In each knee of a walking robot, a 12 mm pin enters from one side and needs its far end held in the other thigh plate. Measured outward from the knee's middle plane, the pin ends at 26.5 mm with an M5 thread in it, the thigh plate lies between 22.24 and 27 mm with a 16 mm hole and three M3 threads on a 23 mm circle, and a plastic thrust washer, 24 mm across, must be stopped at 19.3 mm. This side carries about 2 kN, the knee's end play must come out right without shims, and nothing may stand more than 6 mm outside the plate. Sixty are needed a year.

I turn this as a flanged cup from 303 stainless, which machines freely and needs no coating on an exposed joint. A 15.97 mm spigot fits the plate and goes on to 19.3 mm, where its end stops the thrust washer. The 2 kN bears on 16 × 4.76 mm of plate: 26 MPa.

Inside is a 12.02 mm blind bore. An M5 countersunk screw draws the pin's end against its floor, so the distance between the two washer stops depends on turned lengths alone, and no shim is needed. The floor is 4 mm thick, enough for the 2.95 mm deep countersink.

The flange is 30 mm across and 3.5 mm thick. Its three M3 clearance holes have 1.8 mm of metal on both sides, towards the rim and towards the spigot. With M3 button heads, the cap stands 5.2 mm outside the plate.

The model, in build123d:

```python
"""Knee cap."""

import math
from build123d import *

FIT = 0.03  # play in diameter: taken off the spigot, and added to the bore for the pin
CLEAR = {3: 3.4, 4: 4.5, 5: 5.5, 6: 6.6}
SUNK, SUNK_UNDER = 2.24, 0.1  # ISO 10642: the head in diameters, and how far it lies under the face
SINK = {d: round(SUNK * d + 2 * SUNK_UNDER, 2) for d in (3, 5)}
NEEDLE = (12, 16, 10)
THIGH_W = 54
KNEE_SPIGOT, CAP_D, CAP_T, CAP_PCD = 16, 30, 3.5, 23
KNEE_HALF = 16.2
KNEE_WASHER = (24, 12.2, 3)
KNEE_PIN_END = 26.5
RACEWAY = NEEDLE[0] - 0.01
KNEE_SHOULDER = KNEE_HALF + KNEE_WASHER[2] + 0.1
KNEE_HEAD = [(KNEE_SPIGOT - FIT, KNEE_SHOULDER, 0.5), (KNEE_SPIGOT - FIT, THIGH_W / 2), (CAP_D, THIGH_W / 2), (CAP_D, THIGH_W / 2 + CAP_T, 0.5), (0, THIGH_W / 2 + CAP_T)]
KNEE_CAP = [*KNEE_HEAD, (0, KNEE_PIN_END), (RACEWAY + FIT, KNEE_PIN_END), (RACEWAY + FIT, KNEE_SHOULDER)]
DOWN = (Align.CENTER, Align.CENTER, Align.MAX)


def polar(r, angle):
    return r * math.cos(math.radians(angle)), r * math.sin(math.radians(angle))


def ring_of(pcd, count, first=0):
    return [polar(pcd / 2, first + k * 360 / count) for k in range(count)]


CAP_HOLES = ring_of(CAP_PCD, 3, 60)


def chamfered(outline):
    """The corners (r, z) of a turned outline, each as one point or as the two ends of its chamfer."""
    spots = [Vector(p[0] / 2, p[1]) for p in outline]
    return [[tuple(b + (n - b).normalized() * p[2])[:2] for n in (a, c)] if len(p) > 2 else [(b.X, b.Y)]
            for p, a, b, c in zip(outline, spots[-1:] + spots, spots, spots[1:] + spots)]


def polygon(points):
    face = Face(Wire.make_polygon(points))
    return face if face.normal_at().Z > 0 else Face(Wire.make_polygon(points[::-1]))


def section(outline):
    return Plane.XZ * polygon([p for corner in chamfered(outline) for p in corner])


def drill(spots, d, plane=Plane.XY, depth=None):
    """Holes into the piece that is being built, against the plane's normal; without a depth they go right through."""
    with Locations(plane), Locations(*spots):
        Cylinder(d / 2, depth or 600, align=DOWN if depth else Align.CENTER, mode=Mode.SUBTRACT)


def countersink(spots, d, across, plane=Plane.XY):
    """90 degree mouths on holes that enter against the plane's normal."""
    with Locations(plane), Locations(*spots):
        Cone(d / 2, across / 2, (across - d) / 2, align=DOWN, mode=Mode.SUBTRACT)


with BuildPart() as cap:
    revolve(section(KNEE_CAP))
    drill(CAP_HOLES, CLEAR[3])
    drill([(0, 0)], CLEAR[5])
    countersink([(0, 0)], CLEAR[5], SINK[5], Plane.XY.offset(THIGH_W / 2 + CAP_T))

result = cap.part
```
